- Carries a drone's retracting leg: it joins the leg's two side plates to the frame.
- Datum: the mount's upright axis, at the frame plate's underside; x outward, y along the aircraft, mm.
- Above the 2 mm frame plate stands a pillar. Its 9.9 mm spigot comes 3 mm below the datum, and four M3 screws on a grid of 20 (x) by 13 (y) reach 6 mm below it.
- Side plates: inner faces at y = ±10.3, each with two M3 screws at x = ±16.5, 6 below the datum, reaching 6 in.
- The leg's crank swings up to 20 below the datum.
- Load: 9.5 N m about the y axis in a hard landing.
- 1,200 a year, used outdoors.

The landing moment enters through the side plates and leaves through the pillar's screws. Across screws 33 mm apart it is 9.5 / 0.033 = 290 N, shared by two side plates; across the 20 mm grid it is 475 N on a pair of screws, or about 240 N each. M3 threads 6 mm deep in aluminium 6061-T6 take that, and a solid block keeps the two planes square.

It measures 42 x 20.6 x 12 mm. The 20.6 is the distance between the side plates, so the block itself spaces them. The length leaves 4.5 mm beyond each side screw's axis, and the height of 12 puts those screws in the middle and stays 8 mm clear of the crank.

A 10 mm hole takes the spigot, which sets the leg's place while the screws clamp. All threads run right through, so chips and tap come out freely. It is milled from above, then the back, with the cross threads drilled in a jig.

The part in FreeCAD (millimetres):

```python
"""Retract base. The block between the cheeks, hung under the lower plate; z = 0 is its top. x = 0 is the leg's hinge, 3 mm inward of the mount's upright axis."""

import FreeCAD as App
import Part
from FreeCAD import Vector

HINGE = (66, 240)
CHEEK_Y = 10.3
BLOCK_X, BLOCK_H, BLOCK_HOLE, BLOCK_SIDE_SCREWS, BLOCK_TOP_SCREWS = (48, 90), 12, 10, (52.5, 85.5), (20, 13)
PILLAR_X = sum(BLOCK_X) / 2

block = Part.makeBox(BLOCK_X[1] - BLOCK_X[0], 2 * CHEEK_Y, BLOCK_H,
                     Vector(BLOCK_X[0] - HINGE[0], -CHEEK_Y, -BLOCK_H))

x0 = PILLAR_X - HINGE[0]
holes = [Part.makeCylinder(BLOCK_HOLE / 2, BLOCK_H + 2, Vector(x0, 0, -BLOCK_H - 1))]
for sx in (-1, 1):
    for sy in (-1, 1):
        pos = Vector(x0 + sx * BLOCK_TOP_SCREWS[0] / 2, sy * BLOCK_TOP_SCREWS[1] / 2, -BLOCK_H - 1)
        holes.append(Part.makeCylinder(1.5, BLOCK_H + 2, pos))
for x in BLOCK_SIDE_SCREWS:
    pos = Vector(x - HINGE[0], -CHEEK_Y - 1, -BLOCK_H / 2)
    holes.append(Part.makeCylinder(1.5, 2 * CHEEK_Y + 2, pos, Vector(0, 1, 0)))

result = block.cut(holes)
Part.show(result)
```
